Between a battery box's flat lid and the painted steel tubes under it, something must keep out water jets, and survive the lid being taken off again and again. The lid is 474 × 370 mm with 8 mm corners, and the opening below it 428 × 319 mm. Eight round nut heads, 13 mm across, hold the lid 1.5 mm above the tubes; from the opening's centre they lie at (±84, ±172) and (±226, ±110) mm. The lid goes on from above and must bring the seal with it. The need is 60 a year.

The gap is fixed at 1.5 mm by the nut heads, so the free thickness decides the squeeze. Closed-cell foam 2.4 mm thick is pressed by 37 per cent, enough to follow weld and paint unevenness, while the nuts stop the screws from crushing it further. Closed cells do not soak up water, and the self-adhesive side keeps the ring on the lid.

It is one laser-cut ring without joints, since a joint is where a seal leaks. Outside it follows the lid; inside it follows the opening with 5 mm corners. That leaves a band 23 mm wide at the sides and 25 mm at the ends. Eight holes of 15 mm keep the foam from riding up on the nut heads. Holes of 13.5 mm would clear the heads by only 0.25 mm all round, but the lid's 6.6 mm holes alone let it shift by 0.3 mm on its M6 screws, and sticking the ring on by hand adds to that. At 15 mm they clear the heads by 1 mm, and still leave at least 3.5 mm of foam on either side.

CAD program (build123d, mm):

```python
"""Lid gasket."""

from functools import cache
from build123d import *

TUBE = 25.4
BAR_W = 50.8
FLAT_HEAD = (13, 1.5)
TOP_RAIL_X = 84
BOX_L = 370
CROSS_DY = BOX_L / 2 - TUBE / 2
BOX_HALF = 265
LID_W, LID_SCREW = 474, (226, 110)
GASKET_T = 2.4  # squeezed by 37 per cent, to the height of the rivet nuts' heads


def four(x, y, x0=0, y0=0):
    return [(x0 + i * x, y0 + j * y) for j in (-1, 1) for i in (1, -1)]


def drill(places, d, depth, plane=Plane.XY):
    """Holes at (u, v) of a plane, depth to each side of it."""
    with Locations(*(plane * Pos(*p) for p in places)):
        Cylinder(d / 2, 2 * depth, mode=Mode.SUBTRACT)


LID_SCREWS = four(TOP_RAIL_X, CROSS_DY) + four(*LID_SCREW)


@cache
def make_lid_gasket():
    """At its free thickness, under the lid."""
    with BuildPart() as gasket:
        with BuildSketch():
            RectangleRounded(LID_W, BOX_L, 8)
            RectangleRounded(2 * (BOX_HALF - BAR_W), BOX_L - 2 * TUBE, 5, mode=Mode.SUBTRACT)
        extrude(amount=-GASKET_T)
        drill(LID_SCREWS, FLAT_HEAD[0] + 2, GASKET_T)  # room for the lid's play and for sticking the ring on by hand
    return gasket.part


result = make_lid_gasket()
```
